A 20 litre spray tank on a drone is filled through a wide neck, and a gloved hand has to close it tightly after each filling.
- Neck: 92 mm outside, with a raised thread of 4 mm pitch, 1.8 mm high and 1.1 mm wide at its tip. The thread makes one and a half turns, and its middle line rises from 10.75 to 4.75 mm below the neck's end.
- A flat rubber ring, 80 x 93 x 2.5 mm, seals on the neck's end.
- Liquid leaves at up to 6 l/min. A bought snap-in breather valve lets air in; it needs an 8 mm hole in a 2.5 mm panel.
- The tank tilts and sloshes in flight.
- Pesticides, fertiliser, sun, 0 to 40 °C.
- 20,000 a year.

PP stands up to the chemicals and moulds cheaply into a shallow cup, so I choose it, in a black, UV-stabilised grade, because plain PP turns brittle in the sun. The roof is 2.5 mm thick, which is what the breather valve snaps into, and the valve's 8 mm hole sits in the middle.

The skirt reaches 12 mm down the neck. At 4 mm pitch it holds two turns of groove, from the rim up to 4 mm below the neck's end, which take in the whole of the neck's thread. Its bore clears the neck by 0.4 mm all round, so grit and a slightly oval neck do not jam it. The groove is wider than the neck's thread, 1.6 mm at its tip. About 2.7 mm of wall remains behind it. I cut the groove after moulding, which spares the tool an unscrewing core.

For wet gloves, sixteen upright ribs stand 2 mm proud of the rim. They taper upward, so the cap still leaves a simple two-part mould.

The model, in CadQuery:

```python
"""Tank cap. z = 0 is the neck's end."""

import math
import cadquery as cq

NECK_D = 92
NECK_PITCH = 4
BEAD_H = 1.8
GROOVE_TIP = 1.6
FLANKS = 45
CAP_PLAY = 0.4
CAP_SKIRT = 12
GROOVE_TURNS = 3
CAP_VENT_D = 8


def tan(degrees):
    return math.tan(math.radians(degrees))


def helical(r, tip):
    """Half a turn of the filler's trapezoidal thread, with its tip at radius r."""
    depth = BEAD_H + 0.3
    foot = tip / 2 + depth * tan(FLANKS / 2)
    path = cq.Workplane(obj=cq.Wire.makeHelix(NECK_PITCH, NECK_PITCH / 2, r))
    return (
        cq.Workplane("XZ")
        .polyline([(r - depth, -foot), (r, -tip / 2), (r, tip / 2), (r - depth, foot)])
        .close()
        .sweep(path, isFrenet=True)
    )


bore, r = NECK_D / 2 + CAP_PLAY, NECK_D / 2 + 5

cap = (
    cq.Workplane("XZ")
    .polyline([(0, 2), (bore, 2), (bore + 0.13, 1 - CAP_SKIRT), (bore + 1, -CAP_SKIRT), (r, -CAP_SKIRT), (r - 0.4, 3), (r - 2, 4.5), (0, 4.5)])
    .close()
    .revolve(360, (0, 0, 0), (0, 1, 0))
)

ribs = (
    cq.Workplane("XY", origin=(0, 0, -CAP_SKIRT))
    .polarArray(r + 0.25, 0, 360, 16)
    .rect(3.5, 2.6)
    .extrude(CAP_SKIRT + 2, taper=1.5)
)
cap = cap.union(ribs)

# for the valve that lets air in
cap = cap.faces(">Z").workplane(origin=(0, 0, 0)).hole(CAP_VENT_D)

half = helical(bore + BEAD_H, GROOVE_TIP)
for k in range(2 * GROOVE_TURNS):
    z = -CAP_SKIRT - NECK_PITCH + k * NECK_PITCH / 2
    cap = cap.cut(half.rotate((0, 0, 0), (0, 0, 1), 180 * k).translate((0, 0, z)))

result = cap
```
